A model aeroplane needs a rudder behind its fin. Heights are from the floor, x runs aft from the hinge line, in mm.

- The fin ends 8 mm thick at the hinge, which lies on its left face. Tape 15 mm wide joins both sides and meets in the gap.
- The fin's top is at height 316.
- The boom runs on beneath: its top falls from about 140 at the hinge to 132 at x = 55.
- Control horn at height 181, on the left: two tabs of 2.4 × 4.6 mm go through at x = 10.8 and 16.2.
- Swing 25° each way, with 2 N of air load.
- Each gram here needs 2.3 g of ballast in the nose.
- The maker's foam weighs 150 g a litre and fills no wall under 3 mm.
- 20,000 a year.

Ballast makes weight the first concern, so the rudder is moulded foam and no thicker than it must be: 8 mm at the hinge, 3.2 mm at the trailing edge. With a mean chord of 45 mm and a height of about 175 mm it holds roughly 40 cm³, or 6 g.

The chord shrinks from 53 mm at the foot to 37 mm near the top. The foot slopes from height 142 at the hinge to about 134 at the back, following the boom with a small gap. The top slopes down aft and is thinned.

The left face is flat for the tape. The front face slopes back by about 31°, which is the 25° swing, 2.8° of wedge and 3° to spare.

One slot of 8 × 4.8 mm, from x = 9.5 to 17.5, takes both of the horn's tabs with 0.1 mm of glue room around the pair. It passes right through, so the horn can be held from the far face. A slot for each tab would leave a web of foam between them 5.4 − 2.6 = 2.8 mm thick, 0.2 mm less than the foam fills. The single slot still holds both tabs by their outer sides.

The part in FreeCAD (millimetres):

```python
"""Rudder, drawn lying down: x runs aft from the hinge line, y is the height from the floor, z points out of the left face."""

import math
import FreeCAD as App
import Part
from FreeCAD import Vector

GLUE_GAP = 0.1
EDGE_T = 3.2
STRIP_X = 13.5
FIN_T = 12
RUDDER_T = 8
RUDDER_FOOT = [(0, 142), (53, 134)]
RUDDER_TOP = [(0, 315), (37, 310)]
RUDDER_THROW = 25
RUDDER_HORN_Z = 181
HINGE_GAP = 0.6
TAB_T = 2.4
TAB_W = 4.6
TAB_PITCH = 5.4


def tan(degrees):
    return math.tan(math.radians(degrees))


RUDDER_CHORD = RUDDER_FOOT[1][0] + (RUDDER_TOP[1][0] - RUDDER_FOOT[1][0]) * (RUDDER_HORN_Z - RUDDER_FOOT[1][1]) / (RUDDER_TOP[1][1] - RUDDER_FOOT[1][1])
RUDDER_WEDGE = math.degrees(math.atan((RUDDER_T - EDGE_T) / 2 / RUDDER_CHORD))
TAB_XS = (STRIP_X - TAB_PITCH / 2, STRIP_X + TAB_PITCH / 2)


def upright(corners, z0, z1):
    points = [Vector(x, y, z0) for x, y in corners]
    return Part.Face(Part.makePolygon(points + points[:1])).extrude(Vector(0, 0, z1 - z0))


def flap_section(y, chord, t, bevel, thinned=0):
    slope = (t - EDGE_T) / chord
    depth = (t - HINGE_GAP * slope) / (1 + tan(bevel) * slope)
    points = [
        Vector(HINGE_GAP, y, -thinned),
        Vector(chord, y, 0),
        Vector(chord, y, -EDGE_T),
        Vector(HINGE_GAP + (depth - thinned) * tan(bevel), y, thinned - depth),
    ]
    return Part.makePolygon(points + points[:1])


RUDDER_SECTION = (RUDDER_CHORD, RUDDER_T, RUDDER_WEDGE + RUDDER_THROW + 3)


def tab_slot(y):
    """One slot for both tabs that a horn sends through its flap; a web between them would be too thin for the foam to fill."""
    a, b = TAB_T / 2 + GLUE_GAP, TAB_W / 2 + GLUE_GAP
    x0, x1 = TAB_XS[0] - a, TAB_XS[1] + a
    slot = Part.makeBox(x1 - x0, 2 * b, FIN_T + 1, Vector(x0, y - b, -FIN_T))
    upright_edges = [e for e in slot.Edges if e.BoundBox.ZLength > FIN_T]
    return slot.makeFillet(0.6 + GLUE_GAP, upright_edges)


(_, foot), (foot_chord, heel) = RUDDER_FOOT
(_, top), (top_chord, corner) = RUDDER_TOP
sections = [flap_section(z, chord, *RUDDER_SECTION[1:], thinned) for z, chord, thinned in ((heel, foot_chord, 0), (corner - 3, top_chord, 0), (top, top_chord - 1, 2))]
rudder = Part.makeLoft(sections, True, True)
rudder = rudder.cut(upright([(0, foot), (foot_chord + 1, heel + 0.5), (foot_chord + 1, heel - 1), (0, heel - 1)], -FIN_T - 1, 1))
rudder = rudder.cut(upright([(0, top - 0.5), (0, top + 1), (top_chord + 1, top + 1), (top_chord + 1, corner)], -FIN_T - 1, 1))
rudder = rudder.cut(tab_slot(RUDDER_HORN_Z))

result = rudder
Part.show(result)
```
